In a gas grill's control valve, this part turns inside the body and meters propane at 2.74 kPa. The datum is the wide end of the body's conical seat; "up" is towards the knob.

- Seat: 13 mm wide at the datum, narrowing to 9 mm at 24 mm below. A 4 mm inlet enters its side 14 mm below. Gas leaves under the small end.
- Stem: 7.94 mm diameter, ending 4 mm above the datum. A spring of 7 mm outside diameter works under it, 10 mm long as fitted.
- A 2.5 mm cross pin in the stem must always turn this part. Its axis is 10 mm up at rest, and the push must end at 7 mm.
- Cover: 14.2 mm bore, ceiling 11.2 mm up.
- Off at 0°, full at 90°, a middle setting, low at 180°, turning anticlockwise as seen from the knob. At 0° the cross pin lies in line with the inlet. Low must pass 60% or less through a 0.9 mm jet.
- No leaks; 300,000 a year.

Sealing comes from the cone, so the plug is turned from C360 brass with the seat's own taper and lapped last, with 0.03 mm left for that.

A straight 13 mm collar rises 10.5 mm above the cone. An 8 mm pocket, 6 mm deep below the datum, takes the stem and seats the spring. A 3 mm slot across the collar holds the cross pin. At rest the pin is still 1.75 mm inside it, and the slot's floor, 5.75 mm up, stops the push at the right depth.

Gas enters by one of three side ports level with the inlet and leaves by a 4 mm bore to the small end. The ports are 3.5 mm at 90°, 1.0 mm at 140° and 0.7 mm at 180°. With the jet in series, the smallest passes 1/√(1 + (0.9/0.7)⁴) = 52%.

CAD program (CadQuery, mm):

```python
"""Valve plug, at off. Up is +Z, the datum (the cone's wide end) lies at Z = -30, and the body's inlet is on the +Y side."""

import cadquery as cq

KNOB_PUSH = 3
STEM_D = 8
CROSS_D = 2.5
CROSS_AT = 20
PLUG_TOP, CONE_AT, CONE_D, PLUG_END, END_D, POCKET = 19.5, 30, 13, 54, 9, 36
INLET_AT = 44
GAS_D = 4
PORTS = {90: 3.5, 140: 1.0, 180: 0.7}  # turn of the knob and port size: high, medium, low
SLOT_W, SLOT_AT = 3, CROSS_AT + KNOB_PUSH + CROSS_D / 2


def turned(points):
    """Revolves an outline of (r, z) about the upright."""
    return cq.Workplane("XZ").polyline(points).close().revolve(360, (0, 0, 0), (0, 1, 0))


def drilled(d, depth):
    """A blind hole with its drill point, going up from the plug's end."""
    top = -PLUG_END + depth
    return turned([(0, -PLUG_END - 1), (d / 2, -PLUG_END - 1), (d / 2, top), (0, top + 0.3 * d)])


part = turned([(0, -PLUG_TOP), (CONE_D / 2, -PLUG_TOP), (CONE_D / 2, -CONE_AT), (END_D / 2, -PLUG_END), (0, -PLUG_END)])
part = part.cut(cq.Workplane("XY").circle(STEM_D / 2).extrude(-POCKET))
part = part.cut(cq.Workplane("XY").rect(SLOT_W, 2 * CONE_D).extrude(-SLOT_AT))
part = part.cut(drilled(GAS_D, PLUG_END - INLET_AT + 2.5))
for turn, d in PORTS.items():
    port = cq.Workplane("XZ").center(0, -INLET_AT).circle(d / 2).extrude(-CONE_D)
    part = part.cut(port.rotate((0, 0, 0), (0, 0, 1), -turn))

result = part
```
